Middle section of a small servo's case, between cover and gear housing. Datum: centre of the servo's base, z up, mm.

- Outline 15 x 36; seams at z = 3.8 and 16.6. The housing's cavity, 13.3 x 34.3, must centre on this part.
- Motor: 12 across, 13 long, y = -10.2, face at z = 15.6; pilot 3.96; two M1.6 screws 9 apart in x. Its pinion, 3.2 across, reaches z = 17.8.
- Gear pins: 1.99 at y = -2.7, 1.49 at y = -9.75. Gear on the first: 12.9 across, z = 16.75 to 17.75. Gear on the second rests at z = 20; its rim, 11.1 across, hangs down to z = 18.5 round whatever holds the pin, with a hollow 7 across.
- Output bearing: bore 5, y = 5.5, on a 0.2 shim from z = 18.3.
- Sensor below it: 9 square, ears at z = 13.8 with M1.6 screws at (4.2, 11.7) and (-4.2, -0.7), body up to z = 15.4, bush 2.96 across up to z = 16.1, 2 mm shaft rising through the bearing.
- Board: top at z = 5.4. Lead grommet: neck 5.4 x 3, +y end, lower seam.
- Four M1.6 case screws on 11.8 x 32.8.
- Stall: 185 N sideways on the first pin, shared with the housing.
- Black anodised, like the housing; this adds 0.005 to each face.
- 3,000 a year.

All the gear axes start from this part, so I mill it from 6061-T6 and finish both pin seats, the bearing post and the upper seam in one set-up. Aluminium also draws heat from the motor, which sits in a 12.1 mm bore under a 1 mm deck.

The second pin stands almost over the motor shaft. A boss 5.6 mm across rises to z = 20 to hold it, hollow beneath for the motor pinion. The 12.9 mm gear has to pass under that boss and beside the bearing post, so a channel 1.4 mm high cuts into both, and the gear slides in from the side.

The post is 5.8 mm across up to its shoulder at z = 18.3, then 4.98 mm for the bearing (4.99 mm once anodised), with a 2.2 mm bore for the sensor shaft. Pin seats are milled 0.01 mm under the pins and end 0.02 mm under once anodised, for a press fit. Lips 1 mm high at both ends centre the housing with 0.025 mm of play a side as milled, 0.015 mm once both parts are anodised. A ledge 0.5 mm wide stops the board at z = 5.4.

CAD program (build123d, mm):

```python
"""Middle case."""

import math
from build123d import *

WIDTH = 15
LENGTH = 36
LOW_SEAM, DECK = 3.8, 16.6
CORNER_R = 1
EDGE_BREAK = 0.1
SCREW_PITCH = (11.8, 32.8)
WALL, SCREW_LAND, POCKET_R = 0.85, 1.7, 1.6
LEDGE = 0.5
LEAD_IN = 0.15
SEAT_LEAD_IN = 0.3
DECK_T = 1
DECK_LIP_W, DECK_LIP_H, DECK_LIP_FROM, DECK_LIP_PLAY = 0.8, 1, 11.5, 0.025  # once anodised, the lips keep the output bearing here and the one in the housing in line within 7 minutes of arc
PARTITION = 0.85
SCREW_D = 1.6
SCREW_CLEAR = 1.8
MODULE, LAST_MODULE = 0.3, 0.4  # the three fast stages take the finest hob
MOTOR_Z, WHEEL_Z, PINION_Z, OUTPUT_Z = 8, {1: 42, 2: 36, 3: 38}, {1: 11, 2: 9, 3: 10}, 31
OUTPUT_Y = 5.5
MIDDLE_Y = OUTPUT_Y - LAST_MODULE * (OUTPUT_Z + PINION_Z[3]) / 2
OUTER_Y = MIDDLE_Y - MODULE * (WHEEL_Z[3] + PINION_Z[2]) / 2
MOTOR_Y = MIDDLE_Y - MODULE * (WHEEL_Z[1] + MOTOR_Z) / 2
BRIDGE_D, BRIDGE_TOP, CHANNEL_W, CHANNEL_H = 5.6, 20, 13.3, 1.4  # gear 1 reaches under the outer pin's boss
MIDDLE_BORE = 2
OUTER_BORE = 1.5
PIN_PLAY = 0.01
PIN_PRESS = 0.01
MIDDLE_PIN_D, OUTER_PIN_D = MIDDLE_BORE - PIN_PLAY, OUTER_BORE - PIN_PLAY
MIDDLE_PIN_FOOT = 14.3
OUTER_PIN_FOOT = 18.3
LOWER_BEARING = (5, 8, 2)
POST_D, POST_SHOULDER, POST_TOP, POST_BORE = 5.8, 18.3, 20.4, 2.2
SLIDE_FIT = 0.02
LOWER_JOURNAL_D = LOWER_BEARING[0] - SLIDE_FIT
MOTOR_BORE_D = 12.1
MOTOR_FACE = DECK - DECK_T
MOTOR_PILOT_D = 4
MOTOR_SCREW_PITCH = 9
POT_FACE = 13.8
POT_W = 9
POT_R = 2
POT_ROOM = 0.15
POT_EAR = (4.2, 6.2)
POT_BUSH_D = 3
POT_BUSH_TOP = 2.5
BOARD_T = 0.8
BOARD_UNDER = 4.6
GROMMET_NECK = (5.4, 3)
GROMMET_FLANGE = (6.4, 4.2)
GROMMET_SEAT = (8.6, 2.2)
ON_BASE = (Align.CENTER, Align.CENTER, Align.MIN)
HANGING = (Align.CENTER, Align.CENTER, Align.MAX)
POT_SCREWS = [(side * POT_EAR[0], OUTPUT_Y + side * POT_EAR[1]) for side in (-1, 1)]
MOTOR_SCREWS = [(side * MOTOR_SCREW_PITCH / 2, MOTOR_Y) for side in (-1, 1)]
CASE_SCREWS = [(sx * SCREW_PITCH[0] / 2, sy * SCREW_PITCH[1] / 2) for sy in (-1, 1) for sx in (-1, 1)]
PIN_SEATS = [(MIDDLE_Y, MIDDLE_PIN_D - PIN_PRESS, DECK, MIDDLE_PIN_FOOT), (OUTER_Y, OUTER_PIN_D - PIN_PRESS, BRIDGE_TOP, OUTER_PIN_FOOT)]
LEDGE_Z = BOARD_UNDER + BOARD_T
GROMMET_SEAT_DEPTH = GROMMET_FLANGE[1] / 2 + EDGE_BREAK
GROMMET_SEAT_Y = LENGTH / 2 - WALL - GROMMET_SEAT[1] / 2


def level(z):
    return Plane.XY.offset(z)


def rim(part, z, diameter):
    """The round edges of that diameter at that height."""
    return [e for e in part.edges().filter_by(GeomType.CIRCLE) if abs(e.radius - diameter / 2) < 1e-4 and abs(e.arc_center.Z - z) < 1e-4]


def room_corners(inset):
    """The octagon inside the walls and the four screw lands."""
    x, y = WIDTH / 2 - WALL - inset, LENGTH / 2 - WALL - inset
    diagonal = sum(SCREW_PITCH) / 2 - (SCREW_LAND + inset) * math.sqrt(2)
    half = [(x, x - diagonal), (x, diagonal - x), (diagonal - y, y), (y - diagonal, y)]
    return half + [(-px, -py) for px, py in half]


def room(inset=0.0, ends=(-LENGTH, LENGTH), radius=POCKET_R):
    with BuildSketch() as outline:
        Polygon(*room_corners(inset), align=None)
        with Locations((0, sum(ends) / 2)):
            Rectangle(WIDTH, ends[1] - ends[0], mode=Mode.INTERSECT)
        fillet(outline.vertices(), radius)
    return outline.sketch


def deck_lips():
    outside, inside = room(DECK_LIP_PLAY), room(DECK_LIP_PLAY + DECK_LIP_W)
    with BuildPart() as lips:
        with BuildSketch(level(DECK)):
            add(outside)
        extrude(amount=DECK_LIP_H)
        chamfer(lips.edges().group_by(Axis.Z)[-1], SEAT_LEAD_IN)
        with BuildSketch(level(DECK)):
            add(inside)
            Rectangle(WIDTH, 2 * DECK_LIP_FROM)
        extrude(amount=DECK_LIP_H, mode=Mode.SUBTRACT)
    return lips.part


def board_pocket():
    return room(LEDGE, (MOTOR_Y + MOTOR_BORE_D / 2 + PARTITION, LENGTH))


lips, rebate, pocket = deck_lips(), room(), board_pocket()
with BuildPart() as case:
    with BuildSketch(level(LOW_SEAM)):
        RectangleRounded(WIDTH, LENGTH, CORNER_R)
    extrude(amount=DECK - LOW_SEAM)
    chamfer(case.edges().group_by(Axis.Z)[0] + case.edges().group_by(Axis.Z)[-1], EDGE_BREAK)
    # Deck: lips that locate the top case, bearing post, boss over the motor pinion
    add(lips)
    with Locations((0, OUTPUT_Y, DECK)):
        Cylinder(POST_D / 2, POST_SHOULDER - DECK, align=ON_BASE)
        Cylinder(LOWER_JOURNAL_D / 2, POST_TOP - DECK, align=ON_BASE)
    chamfer(rim(case, POST_TOP, LOWER_JOURNAL_D), SEAT_LEAD_IN)
    with Locations((0, MOTOR_Y, DECK)):
        Cylinder(BRIDGE_D / 2, BRIDGE_TOP - DECK, align=ON_BASE)
    with Locations((0, MIDDLE_Y, DECK)):
        Box(WIDTH, CHANNEL_W, CHANNEL_H, align=ON_BASE, mode=Mode.SUBTRACT)
    # From below: rebate with the board's ledge, board pocket, sensor pocket, motor bore
    with BuildSketch(level(LOW_SEAM)):
        add(rebate)
    extrude(amount=LEDGE_Z - LOW_SEAM, mode=Mode.SUBTRACT)
    with BuildSketch(level(LOW_SEAM)):
        add(pocket)
    extrude(amount=POT_FACE - LOW_SEAM, mode=Mode.SUBTRACT)
    with BuildSketch(level(POT_FACE)):
        with Locations((0, OUTPUT_Y)):
            RectangleRounded(POT_W + 2 * POT_ROOM, POT_W + 2 * POT_ROOM, POT_R + POT_ROOM)
    extrude(amount=MOTOR_FACE - POT_FACE, mode=Mode.SUBTRACT)
    with Locations((0, OUTPUT_Y, POT_FACE)):
        Cylinder(POT_BUSH_D / 2, POT_BUSH_TOP, align=ON_BASE, mode=Mode.SUBTRACT)
        Cylinder(POST_BORE / 2, POST_TOP - POT_FACE, align=ON_BASE, mode=Mode.SUBTRACT)
    with Locations((0, MOTOR_Y, LOW_SEAM)):
        Cylinder(MOTOR_BORE_D / 2, MOTOR_FACE - LOW_SEAM, align=ON_BASE, mode=Mode.SUBTRACT)
        Cylinder(MOTOR_PILOT_D / 2, DECK + CHANNEL_H - LOW_SEAM, align=ON_BASE, mode=Mode.SUBTRACT)
    chamfer(rim(case, LEDGE_Z, MOTOR_BORE_D), SEAT_LEAD_IN)
    # Upper half of the grommet's notch
    with Locations((0, LENGTH / 2, LOW_SEAM)):
        Box(GROMMET_NECK[0], 2 * GROMMET_SEAT[1], GROMMET_NECK[1], mode=Mode.SUBTRACT)
    with BuildSketch(level(LOW_SEAM)):
        with Locations((0, GROMMET_SEAT_Y)):
            SlotOverall(*GROMMET_SEAT)
    extrude(amount=GROMMET_SEAT_DEPTH, mode=Mode.SUBTRACT)
    # Pin seats and screw holes
    for y, diameter, mouth, foot in PIN_SEATS:
        with Locations((0, y, mouth)):
            CounterSinkHole(diameter / 2, diameter / 2 + LEAD_IN, mouth - foot, counter_sink_angle=90)
    with Locations(*[(x, y, DECK) for x, y in CASE_SCREWS + MOTOR_SCREWS]):
        Cylinder(SCREW_CLEAR / 2, DECK - LOW_SEAM, align=HANGING, mode=Mode.SUBTRACT)
    with Locations(*[(x, y, DECK) for x, y in POT_SCREWS]):
        Cylinder(SCREW_D / 2, DECK - POT_FACE, align=HANGING, mode=Mode.SUBTRACT)

result = case.part
```
